Needed: the fixed contact by which an opened disconnector arm is earthed. It hangs under the arm, and two sprung copper jaws on a rising blade slide over it from one side.

From the arm's axis:
- A copper clamp round the arm has an outside radius of 23 mm and is 25 mm long. The contact joins it there.
- The jaws' ends stop 40 mm below the axis. Flared lead-ins cover the zone from 40 to 95 mm below it.
- The jaws are 32 mm wide in the direction of their travel. They face each other along the arm, and rest 6 mm apart.
- Once spread by 1 mm each, they press with about 50 N apiece.

The contact carries 20 kA for 4 s and 50 kA peak. The blade is raised by hand, three poles at once, so entry must be easy. Outdoors, 2,000 operations. We use 900 a year.

A hand has to push three pairs of jaws apart at once, so the tab's entering edge matters most. Over the first 18 mm of its width both faces slope at 4°, from 5.5 mm at the edge to the full 8 mm. The edge slips between jaws 6 mm apart, then spreads each by 1 mm. The slope itself costs only 2 × 50 × tan 4° = 7 N, besides friction.

Flat copper bar, 30 x 8 mm, already has the right section, so the tab is sawn from it and the wedge is ground. The top is hollowed to 23 mm radius to sit on the clamp for brazing.

The lower end is slanted, 72 mm from the arm's axis on the entering side and 92 on the other. All of it lies within the jaws' flared zone.

After the wedge, about 216 mm² remain: 20,000/216 = 93 A/mm² for 4 s, to be proved by test. Silver keeps the sliding faces conductive.

CAD program (build123d, mm):

```python
"""Earth tab. The fixed earthing contact; the origin lies on the arm's axis, which runs along z; -y is down, and the jaws come from +x. Its slim wedge spreads the jaws with a hand's force."""

from math import cos, radians, sin
from build123d import *

ARM_D = 40
CLAMP_T = 3
TAB_W = 30
TAB_T = 8
TAB_EDGE = 1
TAB_DROPS = (92, 72)
TAB_WEDGE_L, TAB_WEDGE_ANGLE = 18, 4  # on both faces, toward the blade


def polar(r, angle, centre=(0, 0)):
    return (centre[0] + r * cos(radians(angle)), centre[1] + r * sin(radians(angle)))


def tab_wedge(side):
    """The plane of the wedge on the tab's face toward +z (side 1) or -z (side -1)."""
    across, along = polar(1, TAB_WEDGE_ANGLE)
    return Plane((TAB_W / 2 - TAB_WEDGE_L, 0, side * TAB_T / 2), z_dir=(along, 0, side * across))


with BuildPart() as p:
    with BuildSketch():
        Polygon((-TAB_W / 2, -TAB_DROPS[0]), (TAB_W / 2, -TAB_DROPS[1]), (TAB_W / 2, 0), (-TAB_W / 2, 0), align=None)
        Circle(ARM_D / 2 + CLAMP_T, mode=Mode.SUBTRACT)
    extrude(amount=TAB_T / 2, both=True)
    chamfer(p.edges().filter_by(Axis.Y).group_by(Axis.X)[0], TAB_EDGE)
    for side in (-1, 1):
        split(bisect_by=tab_wedge(side), keep=Keep.BOTTOM)

result = p.part
```
